A chiller's control panel has a character display module mounted on a circuit board, and we need the part that holds the two together at each corner of the module. The facing surfaces must sit parallel, 4 mm apart. Both boards are 1.6 mm thick; the carrier board has a plated 1.8 mm hole at each corner and the display board a plated 3.0 mm hole on the same axis, though the two hole patterns won't match perfectly. The display is never taken off again, as its pins are soldered. It weighs 67 g, so each corner carries about 0.2 N plus handling. Air is dry, 5 to 45 C. We need 8,000 a year.

The holes are plated and the display stays on for good, so I solder both ends and need no screw or nut. Free-cutting C360 brass turns from rod in one set-up. Nickel under the tin keeps the brass's zinc out of the solder.

The 4 mm between shoulders sets the gap. At the carrier end a 3 mm body sits on the 1.8 mm hole with a ring about 0.6 mm wide. That same body would find no seat on the display's 3.0 mm hole, so it ends in a flange 4 mm across and 0.5 mm thick.

The 1.6 mm pin has 0.1 mm of play all round, and the 2.6 mm stud has 0.2 mm; this takes up the mismatch between patterns and lets solder in. The pin is 3.2 mm long and the stud 2.4 mm, so they stand 1.6 and 0.8 mm beyond their boards for a fillet. Chamfers of 0.4 mm lead both ends in.

CAD program (FreeCAD, mm):

```python
"""Display post."""

import FreeCAD as App
import Part
from FreeCAD import Vector

POST_D, POST_H, POST_CHAMFER = 3, 4, 0.4
POST_PIN_D = 1.6
POST_PIN_L = 3.2
POST_STUD_D, POST_STUD_L, POST_FLANGE_D, POST_FLANGE_T = 2.6, 2.4, 4, 0.5  # the end in the display

pin = Part.makeCylinder(POST_PIN_D / 2, POST_PIN_L, Vector(0, 0, -POST_PIN_L))
body = Part.makeCylinder(POST_D / 2, POST_H)
flange = Part.makeCylinder(POST_FLANGE_D / 2, POST_FLANGE_T, Vector(0, 0, POST_H - POST_FLANGE_T))
stud = Part.makeCylinder(POST_STUD_D / 2, POST_STUD_L, Vector(0, 0, POST_H))
post = pin.multiFuse([body, flange, stud]).removeSplitter()

rims = [
    e for e in post.Edges
    if e.CenterOfMass.z < -POST_PIN_L + 0.01 or e.CenterOfMass.z > POST_H + POST_STUD_L - 0.01
]
post = post.makeChamfer(POST_CHAMFER, rims)

result = post
Part.show(result)
```
